An electrician wires this 400 V car charger through a window in the back of its metal shell, then closes it with this cover. 20,000 a year.

- Datum: the shell's back face; x from its middle, to the right seen from the front; z from the shell's lower front edge.
- Window: 86 x 120 mm, corners 7 mm, centred on (0, 52).
- Foam gasket round it, 13.5 mm wide and 3 mm thick: close it to 2.1 mm.
- M4 threads at (±50, -6), (±50, 52), (±50, 110), (0, -15) and (0, 119). They run right through into the box, so a sealing washer, 8 mm across and 1 mm thick, goes under each screw's head.
- Earth screw at (-36.5, 52): its 9.5 mm head stands 5.3 mm out of the back face.
- The back is flat for 113 mm of width, then curves away. Its lower edge is at z = -26.
- Room: the wall is 18 mm behind. Above z = 130 the wall plate passes as the box is hung.
- Any metal that can be touched needs an earth connection.
- Rain and dust, IP54.

The cover must seal a large window with a soft gasket and clear an earth screw. I mould it in PC V0, which insulates and needs no earth lead of its own.

A flange 2.3 mm thick carries the gasket in a recess 2.1 mm deep. Round each of the eight holes a 6.6 mm boss passes through the foam and stops on the shell, so the squeeze is 30% at the screws as long as the bosses hold. Tighten the screws to 0.4 N·m: that gives about 500 N, or 26 MPa on a boss's 19 mm², under half of PC's yield. The 2 N·m common for M4 in metal would crush them.

Between screws, up to 58 mm apart, the foam pushes the flange outward. The middle of the cover is therefore raised as a box, whose 2.3 mm side walls stiffen the flange all round the window. I estimate that 26% squeeze remains midway; this is to be tested.

The box is 7.5 mm deep inside and clears the earth screw's head by 2.2 mm. Outside it stands 9.8 mm high, well short of the wall. Its sides have 1° of draft.

CAD program (CadQuery, mm):

```python
"""Terminal cover, seen from behind: x to the right, y up (the brief's z), z out from the shell's back face."""

import cadquery as cq

SKIN, DRAFT = 2.3, 1
PAD_X = 50
FOAM_SHUT = 2.1
WINDOW, WINDOW_W, WINDOW_H, WINDOW_R = (0, 52), 86, 120, 7
COVER_SIDE, COVER_END = 58, 67  # screws all round, so that the cover doesn't bow off its gasket
COVER_SCREWS = [(s * PAD_X, WINDOW[1] + t * COVER_SIDE) for s in (1, -1) for t in (1, 0, -1)] + [(0, WINDOW[1] + t * COVER_END) for t in (1, -1)]


def around_window(more, height, rise=0):
    outline = (
        cq.Sketch()
        .rect(WINDOW_W + 2 * more, WINDOW_H + 2 * more)
        .vertices()
        .fillet(WINDOW_R + more / 2)
    )
    return (
        cq.Workplane("XY", origin=(*WINDOW, rise))
        .placeSketch(outline)
        .extrude(height, taper=DRAFT)
    )


high = 7.5
pegs = cq.Workplane("XY").pushPoints(COVER_SCREWS).circle(6.6 / 2).extrude(FOAM_SHUT, taper=-DRAFT)
holes = cq.Workplane("XY").pushPoints(COVER_SCREWS).circle(4.4 / 2).extrude(high)

result = (
    around_window(15.2, FOAM_SHUT + SKIN)
    .union(around_window(SKIN, high + SKIN - FOAM_SHUT, FOAM_SHUT))
    .cut(around_window(13.7, FOAM_SHUT))
    .cut(around_window(0, high - FOAM_SHUT, FOAM_SHUT))
    .union(pegs)
    .cut(holes)
)
```
